In our lapping machine a pinion turns 51 mm below the bed's top and reaches 43 mm past its rear edge. A sheet guard surrounds the gears, but is open on top there. This part closes the gap.

Datum: the spindle's axis, x across, y to the rear, heights from the bed's top.

- Bed: sides at x = ±250 mm up to y = 262, then sloping to x = ±110 at y = 320, its rear edge; these corners are rounded by 20 mm.
- Guard: 1.5 mm sheet, inner faces at x = ±250 and y = 368, upper edge at height 0.
- On the bed: a retainer of 124 mm diameter at (0, 240), and screw heads of 24 mm at (±215, 240).
- A hood stands on this part, over M6 threads in the bed at (±103, 280).

A hand may lean on it with 100 N. Grease, oil mist. 60 a year.

Bed and guard end at the same height, so a flat sheet can lie on both. I use 1.5 mm DC01, laser-cut, welded to the guard's upper edge and powder-coated.

It measures 503 x 113.5 mm and ends flush with the guard's outside. The front edge lies at y = 256: far enough forward to cover the bed's sloping edges, and 4 mm behind the screw heads. The bed's corners begin to round at y = 249, so on each side a slit 7 mm long and up to 1.4 mm wide stays open, too narrow for a finger. A round notch of 127 mm diameter leaves 1.5 mm about the retainer.

Two 6.6 mm holes at (±103, 280) let the hood's screws pass into the bed, so they hold this sheet as well.

Behind the middle of the bed the sheet spans 48 mm, near the corners about 90 mm. There a hand's 100 N, spread over 50 mm of its length, bends it with up to 120 MPa. DC01 bears 140 MPa, so thicker sheet is not needed.

The part in build123d (millimetres):

```python
"""Gear guard lid."""

from build123d import *

CLEAR = {3: 3.4, 4: 4.5, 5: 5.5, 6: 6.6, 8: 9, 10: 11, 12: 13.5, 16: 17.5}
CUT = Mode.SUBTRACT
DRIVE_MODULE = 3
PLATE_TEETH = (80, 80)
COUNTER_Y = DRIVE_MODULE * sum(PLATE_TEETH) / 2
COUNTER_AT = (0, COUNTER_Y)
BED_SIDE = [(90, -320, 20), (250, -180, 20), (250, 262, 20), (110, 320, 20)]  # right half of the bed's outline; the third number rounds a corner
COUNTER_RETAINER = (76, 124)
DRIVE_GUARD_T, DRIVE_GUARD_FOOT, DRIVE_GUARD_GAP = 1.5, 26, 3
GEAR_GUARD_X, GEAR_GUARD_Y, GEAR_LID_Y = BED_SIDE[1][0], (-192, -40, 368), 256  # its front, the seam between its halves, its back
PINION_GUARD_X = 90
PINION_GUARD_SCREWS = [(side * (PINION_GUARD_X + DRIVE_GUARD_FOOT / 2), 280) for side in (-1, 1)]


def outline(points, plane=Plane.XY):
    """A polygon; a third number rounds that corner."""
    with BuildSketch() as sketch:
        Polygon(*[p[:2] for p in points], align=None)
        for p in points:
            if len(p) > 2 and p[2]:
                fillet(sketch.vertices().sort_by_distance((p[0], p[1], 0))[0], p[2])
    return plane * sketch.sketch


def both_sides(half):
    """An outline from its half on +X."""
    return half + [(-p[0], *p[1:]) for p in half[::-1]]


def prism(points, start, end, plane=Plane.XY, mode=Mode.ADD):
    extrude(outline(points, plane.offset(start)), end - start, dir=plane.z_dir, mode=mode)


def rounds(d, start, end, places=((0, 0),), plane=Plane.XY, mode=Mode.ADD):
    with Locations(*[plane.location * Pos(*p, (start + end) / 2) for p in places]):
        Cylinder(d / 2, abs(end - start), mode=mode)


def holes(d, start, end, places=((0, 0),), plane=Plane.XY):
    rounds(d, start, end, places, plane, CUT)


half, back = GEAR_GUARD_X + DRIVE_GUARD_T, GEAR_GUARD_Y[2] + DRIVE_GUARD_T
with BuildPart() as part:
    prism(both_sides([(half, GEAR_LID_Y), (half, back, 2 * DRIVE_GUARD_T)]), 0, DRIVE_GUARD_T)
    holes(COUNTER_RETAINER[1] + DRIVE_GUARD_GAP, 0, DRIVE_GUARD_T, [COUNTER_AT])
    holes(CLEAR[6], 0, DRIVE_GUARD_T, PINION_GUARD_SCREWS)

result = part.part
```
